Electronics stand behind a mobile robot's tower, and this part closes them in from the back and above. Datum: the tower's rear face at deck height, at the middle.
- Four posts with M5 threads end 154.35 mm behind the tower, at ±138 mm, 189 and 769 mm up.
- The top edge meets the tower's cap 1,027 mm up, flush with the tower's rear face. There it lies between the tower's side sheets, which stand 316.96 mm apart. The bottom clears the deck.
- Side panels are welded on, with their outsides 316 mm apart. They are cut to this part's profile.
- Two 80 mm fans are fixed inside at ±60 mm, 679 mm up. Each takes two screws at opposite corners of a 71.5 mm square.
- Four Ø22 panel controls, among them the emergency stop, sit at 0, 90, −50 and −100 mm across, where plus is to the left as seen from behind. They face up and back, about 880 mm up.
- People lean on it with up to 200 N. It comes off for service.
- 100 a year, powder coated.

One sheet can make back, roof and neck, so there is no seam where people lean or press buttons. I take 1.9 mm 5052-H32, which bends without cracking and welds to the side panels.

The back rises straight from 4 mm above the deck to about 785 mm. It then rolls over a 42 mm radius into a slope of about 45°, and bends up again at the tower. The slope turns the controls towards a standing person. Its middle is 881 mm above the deck, and four Ø22.4 holes lie there in a row.

Each fan blows through seven slots, 6 mm wide and 10 mm apart, cut to a round field.

Four Ø5.5 holes meet the posts, so the whole cabinet comes off with four screws. How far the sheet gives under a 200 N hand between the posts is to be tested on the first one.

The model, in CadQuery:

```python
"""Cabinet back, drawn where it stands on the robot: z = 0 is the floor, +y is to the rear and +x to the left as seen from behind.
The brief's datum lies at x = 0, y = 180, z = 311."""

import math
import cadquery as cq


def grid(us, vs):
    return [(u, v) for u in us for v in vs]


def both(size, about=0):
    return (about - size, about + size)


CLEAR = {2.5: 2.9, 3: 3.4, 4: 4.5, 5: 5.5, 6: 6.6, 8: 9, 10: 11}
SEAM = 0.4
TOWER_Y = (8, 180)
CAP_Z = 1338
CABINET_SLOPE_Z, CABINET_HALF, CABINET_T = (1113, 1271), 158, 1.9
PANEL_HOLE, BUTTON_X = 22.4, (0, 90, -50, -100)  # 22 mm panel holes: stop, power, and the brake release's selector and button
MAST_Y = 108
MAST_SECTION = (60, 80)
TRAY_T = 6.35
CABINET_POST = 180
TRAY_FACE = MAST_Y + MAST_SECTION[1] / 2 + TRAY_T
CABINET_BACK = TRAY_FACE + CABINET_POST + CABINET_T
CABINET_POSTS = grid(both(138), (500, 1080))
FAN_HOLES = 71.5
FAN_SPOTS = grid(both(60), [990])
DECK_Z = 311


def cabinet_line(inset):
    """The cabinet's back and roof as (y, z, radius), from the deck up."""
    (low, high), front = CABINET_SLOPE_Z, TOWER_Y[1]
    drop = inset * math.tan(math.atan2(CABINET_BACK - front, high - low) / 2)
    return [(CABINET_BACK - inset, DECK_Z + 4), (CABINET_BACK - inset, low - drop, 42 - inset), (front - inset, high - drop, 3 + inset), (front - inset, CAP_Z - SEAM)]


def stop_plane():
    """On the cabinet's roof, looking out."""
    (low, high), run = CABINET_SLOPE_Z, CABINET_BACK - TOWER_Y[1]
    return cq.Plane((0, CABINET_BACK - run / 2, (low + high) / 2), (1, 0, 0), (0, high - low, run))


def fan_screws():
    return [(x + u, z + u) for x, z in FAN_SPOTS for u in both(FAN_HOLES / 2)]


outer, inner = cabinet_line(0), cabinet_line(CABINET_T)
back = (
    cq.Workplane("YZ")
    .polyline([corner[:2] for corner in outer + inner[::-1]])
    .close()
    .extrude(CABINET_HALF, both=True)
)
# the hollow side of each bend first, so the sheet is never cut through
for y, z, radius in (inner[1], outer[1], outer[2], inner[2]):
    back = back.edges(cq.selectors.NearestToPointSelector((0, y, z))).fillet(radius)

rear = cq.Workplane("XZ", origin=(0, CABINET_BACK, 0))
back = back.cut(rear.pushPoints(CABINET_POSTS).circle(CLEAR[5] / 2).extrude(5, both=True))
back = back.cut(rear.pushPoints(fan_screws()).circle(CLEAR[4] / 2).extrude(5, both=True))
for k in range(-3, 4):
    half = round(math.sqrt(38 ** 2 - (10 * k) ** 2))
    spots = [(x, z + 10 * k) for x, z in FAN_SPOTS]
    back = back.cut(rear.pushPoints(spots).slot2D(2 * half, 6).extrude(5, both=True))

back = back.cut(
    cq.Workplane(stop_plane())
    .pushPoints(grid(BUTTON_X, [0]))
    .circle(PANEL_HOLE / 2)
    .extrude(5, both=True)
)

result = back
```
